- Closes one slot of a small 220 V motor stator, so that 0.6 mm enamelled wires can neither leave through the slot's mouth nor touch the iron there.
- The slot's inner end lies 13.8 mm from the motor's axis, under tooth tips that leave a mouth 1.6 mm wide.
- A paper liner 0.25 mm thick already covers the side walls up to the tips. Between its legs the slot is 4.2 mm wide at the tips, and each wall leans out by 15 degrees.
- The iron is 60 mm long; the liner stands 3 mm out at each end.
- It goes in lengthwise together with the coils, and is then varnished and baked.
- 12 per motor, 36,000 a year.

A flat strip would cover the mouth but leave a path round its edges, where a wire could reach the iron at the end of the liner. I fold the strip into a U instead. Its back lies under the tooth tips and its two legs run 2.5 mm down inside the liner, so the papers overlap.

Aramid paper 0.25 mm thick insulates, stands the baking and takes little room from the copper. It is cut to shape and creased hot. The bends have a 0.5 mm outside radius, which leaves one paper thickness inside, so the fibres don't crack.

The back is 4.2 mm wide against a 1.6 mm mouth, so it bears on the tips at both sides. At 66 mm long it ends level with the liner, 3 mm clear of the iron's sharp edges.

The part in CadQuery (millimetres):

```python
"""Slot wedge."""

from math import cos, radians, tan
import cadquery as cq

STACK_H = 60
SLOTS = 12
SLOT_FROM = 13.8
TOOTH_W = 2.6
LINER_T, CUFF, WEDGE_LAP, WEDGE_R = 0.25, 3, 2.5, 0.5  # the wedge's legs lap inside the liner's


def slot_corners(start, end, inset):
    """The corners of a slot between parallel teeth, from the radius start to end, less inset at its walls."""
    lean = radians(180 / SLOTS)
    side = [(x, x * tan(lean) - (TOOTH_W / 2 + inset) / cos(lean)) for x in (start, end)]
    return [(x, -y) for x, y in side] + side[::-1]


def wedge_section(inset=0):
    """The slot's inner end between the liner's legs, less inset at its walls and under the tooth tips."""
    corners = slot_corners(SLOT_FROM + inset, SLOT_FROM + WEDGE_LAP, LINER_T + inset)
    return cq.Sketch().polygon(corners + corners[:1]).vertices("<X").fillet(WEDGE_R - inset).reset()


outside = wedge_section()
inside = wedge_section(LINER_T)

base = cq.Workplane("XY").workplane(offset=-CUFF)
paper = base.placeSketch(outside).extrude(STACK_H + 2 * CUFF, combine=False)
paper = paper.cut(base.placeSketch(inside).extrude(STACK_H + 2 * CUFF, combine=False))

result = paper
```
